Five ink dampers are pushed onto spikes at the back of a moving print head, and a part is needed to stop them working off; 300 a year. The datum is the centre of the dampers' common back plane. The stack is 41 mm high and 30 mm wide, with its outer corners cut back 5 mm, and each damper has a 7 mm hexagonal tube nut in the middle of its back, with the ink tube running straight out behind. A floor lies 50 mm below the datum, with M3 threads 23 and 37 mm to the right and 13 mm forward of the back plane. Each damper weighs 6 g, and the tubes tug on them lightly as the head moves; the part must go on after the tubes are connected.

The tubes are already in place, so the part cannot be a plate with holes: it has to slide in from the side. I use an angle bent from 2 mm sheet steel. Its foot is screwed to the floor, and its upright stands beside the stack with a flag that reaches in behind the dampers.

The flag's edge stops 5 mm right of the centre line. That clears the tube nuts, which reach 4 mm, by 1 mm, and still covers 5 mm of each damper's flat back. It is 44 mm high, so one flag covers the whole 41 mm stack.

The foot is 28 mm wide and turns forward, under the level of the dampers, to reach the threads; two 3.4 mm holes take the screws. The flag begins well above the bend, so the blank bends without a relief cut. The forces are slight, so 2 mm steel is stiff enough, and powder coat protects it.

CAD program (CadQuery, mm):

```python
"""Damper holder. Its flag stands behind the dampers' shoulders and keeps them on their spikes.
The brief's datum, the centre of the dampers' back plane, lies at (-12, -66, 0); x runs to the right, y forward and z up."""

import cadquery as cq

BRACKET = 2  # light brackets
BEND_R = 2  # inside
CLEAR = {3: 3.4}
HEAD_DOWN = 50
HEAD_T = 8
NOZZLE_X = -12
NOZZLE_BODY = 22
DAMPER = (30, 7, 36)
HOLDER_X, HOLDER_W, HOLDER_FOOT, HOLDER_FLAG, HOLDER_SCREWS = 18, 28, 20, 44, 14
DAMPER_BACK = -HEAD_T - NOZZLE_BODY - DAMPER[2]

back = DAMPER_BACK - BRACKET
front = DAMPER_BACK + HOLDER_FOOT
foot_top = -HEAD_DOWN + BRACKET

holder = (
    cq.Workplane("YZ", origin=(HOLDER_X - HOLDER_W / 2, 0, 0))
    .polyline([
        (back, HOLDER_FLAG / 2),
        (back, -HEAD_DOWN),
        (front, -HEAD_DOWN),
        (front, foot_top),
        (DAMPER_BACK, foot_top),
        (DAMPER_BACK, HOLDER_FLAG / 2),
    ])
    .close()
    .extrude(HOLDER_W)
)
holder = (
    holder.edges("|X")
    .edges(cq.selectors.NearestToPointSelector((HOLDER_X, back, -HEAD_DOWN)))
    .fillet(BEND_R + BRACKET)
)
holder = (
    holder.edges("|X")
    .edges(cq.selectors.NearestToPointSelector((HOLDER_X, DAMPER_BACK, foot_top)))
    .fillet(BEND_R)
)

flag = (
    cq.Workplane("XY")
    .box(HOLDER_X - (NOZZLE_X + 5), BRACKET, HOLDER_FLAG, centered=(False, False, True))
    .translate((NOZZLE_X + 5, back, 0))
)

screw_holes = (
    cq.Workplane("XY", origin=(HOLDER_X, front - 7, -HEAD_DOWN))
    .rarray(HOLDER_SCREWS, 1, 2, 1)
    .circle(CLEAR[3] / 2)
    .extrude(BRACKET)
)

result = holder.union(flag).cut(screw_holes)
```
